Upper punches in a tablet press hang by their heads from a fixed ring of cam pieces, and the piece wanted here covers 80° and lets them down 40 mm into the dies. From the turret's axis and the underside of the fixed disc that carries it (212 mm radius, 6.6 mm holes at 196 mm radius, 5°, 40° and 75° from the start), punches of 0.5 kg travel at 250 mm radius and 30 rpm; their hardened heads are 31.6 mm across and taper to a 22.2 mm neck between 6 and 9 mm below the head's flat, and from 22 mm below it the barrel is 25.35 mm across. That flat stays about 51.6 mm up for 17°, falls smoothly over 26° and stays 11.6 mm up for 37°; other pieces butt at both ends, the turning turret lies 13 mm below the disc's underside, the heads are oiled, and 120 are needed a year.

Wear decides the material, not strength. The fall takes 26 / 180 = 0.144 s, and its peak acceleration is 0.02 × (π / 0.144)² = 9.5 m/s², so the cam carries about 0.5 × (9.8 + 9.5) = 10 N a punch. Bronze CuSn12 is softer than the hardened heads, so the cam wears before the punches do.

The track is a wall from 213 to 237 mm radius. It reaches under the heads and stops 1.9 mm short of their necks, but only 250 - 25.35 / 2 - 237 = 0.3 mm short of the barrels, which pass beside the high end and the ramp. The screws' play in the disc's holes is also 0.3 mm, so the cam must be pressed inward against 1 mm shims between the wall and the disc's rim while the screws are tightened. Its outer 3.5 mm is bevelled to the slope of the head's back, so that the slope and not an edge carries the punch. The ramp is harmonic, which starts and ends the fall without a jump in speed.

A 10 mm flange with three M6 threads lies under the disc and stays 3 mm above the turret. The wall rises from 16 mm at the low end to 56 mm at the high end, so the blank is cast near that shape, then milled all over.

The model, in FreeCAD:

```python
"""Lowering cam, about the turret's axis. Heights are from the floor: the disc's underside is at 1279. The cam starts at 130 degrees, and the punches travel toward larger angles."""

import math
import FreeCAD as App
import Part
from FreeCAD import Vector

UP = Vector(0, 0, 1)


def sin(angle):
    return math.sin(math.radians(angle))


def cos(angle):
    return math.cos(math.radians(angle))


def polar(radius, angle):
    return radius * cos(angle), radius * sin(angle)


PITCH_R = 250
TABLE_Z = 1165
PUNCH_L = 133.6
PUNCH_HEAD_D = 31.6
PUNCH_NECK_D = 22.2
HEAD_RIM = 6
HEAD_BACK = 9
UPPER_LIFT = [(0, -8), (67, -8), (97, 32), (147, 32), (173, -8), (180, -8)]
CAM_FLANGE_R = 182
CAM_PLATE_R = 212
UPPER_CAMS = {"Lifting cam": (30, 110), "Loading key": (110, 130), "Lowering cam": (130, 210)}
UPPER_CAM_R, UPPER_CAM_Z, UPPER_CAM_THREAD, CAM_FLANGE_T, CAM_SCREW_R = 237, 1269, 6, 10, 196
UPPER_TRACK_R = (CAM_PLATE_R + 1, UPPER_CAM_R)
CAM_BEVEL, BACK_SLOPE = 3.5, 2 * (HEAD_BACK - HEAD_RIM) / (PUNCH_HEAD_D - PUNCH_NECK_D)  # a cam that bears on the back of a punch's head is bevelled to its cone


def sector(radii, arc, z, height):
    inner, outer = [[Vector(*polar(radius, angle), z) for angle in (arc[0], sum(arc) / 2, arc[1])] for radius in radii]
    edges = [
        Part.LineSegment(inner[0], outer[0]).toShape(),
        Part.Arc(*outer).toShape(),
        Part.LineSegment(outer[2], inner[2]).toShape(),
        Part.Arc(*inner[::-1]).toShape(),
    ]
    return Part.Face(Part.Wire(edges)).extrude(UP * height)


def cam_body(radii, arc, flat, height, profile):
    """A ring segment between the level flat and the track height(angle); profile: (radius, rise) of a bevel's edges, from the inside."""
    angles = [arc[0] - 1 + k for k in range(math.ceil(arc[1] - arc[0]) + 3)]
    past = flat - 1
    r0, r1 = radii[0] - 1, radii[1] + 1
    across = [(r0, profile[0][1]), *profile, (r1, profile[-1][1])]
    ribs = []
    for angle in angles:
        top = height(angle)
        section = [(r0, past), (r1, past), *[(r, top + rise) for r, rise in across[::-1]]]
        points = [Vector(*polar(r, angle), z) for r, z in section]
        ribs.append(Part.makePolygon(points + points[:1]))
    return sector(radii, arc, flat, 100).common(Part.makeLoft(ribs, True, False))


def lift(law, angle):
    """The tip's height at an angle; ramps are harmonic."""
    angle %= 180
    for (a0, z0), (a1, z1) in zip(law, law[1:]):
        if angle <= a1:
            return z0 + (z1 - z0) * (1 - cos(180 * (angle - a0) / (a1 - a0))) / 2


def head_back(radius):
    """From a punch head's flat to its conical back at that radius."""
    return HEAD_RIM + (HEAD_BACK - HEAD_RIM) * (PUNCH_HEAD_D - 2 * radius) / (PUNCH_HEAD_D - PUNCH_NECK_D)


def upper_track(angle):
    return TABLE_Z + lift(UPPER_LIFT, angle) + PUNCH_L - head_back(PITCH_R - UPPER_CAM_R)


def cam_screws(arc):
    count = 3
    return [polar(CAM_SCREW_R, arc[0] + 5 + (arc[1] - arc[0] - 10) * k / (count - 1)) for k in range(count)]


def butted(arc):
    return arc[0] + 0.02, arc[1] - 0.02


name = "Lowering cam"

arc, outer = UPPER_CAMS[name], UPPER_CAM_R
bevel = [(outer - inward, inward * BACK_SLOPE) for inward in (CAM_BEVEL, -0.5)]
cam = cam_body(UPPER_TRACK_R, butted(arc), UPPER_CAM_Z, upper_track, bevel)
flange = sector((CAM_FLANGE_R, UPPER_TRACK_R[0] + 1), butted(arc), UPPER_CAM_Z, CAM_FLANGE_T)
cam = cam.fuse(flange).removeSplitter()
for x, y in cam_screws(arc):
    cam = cam.cut(Part.makeCylinder(UPPER_CAM_THREAD / 2, CAM_FLANGE_T, Vector(x, y, UPPER_CAM_Z)))  # M6

result = cam
Part.show(result)
```
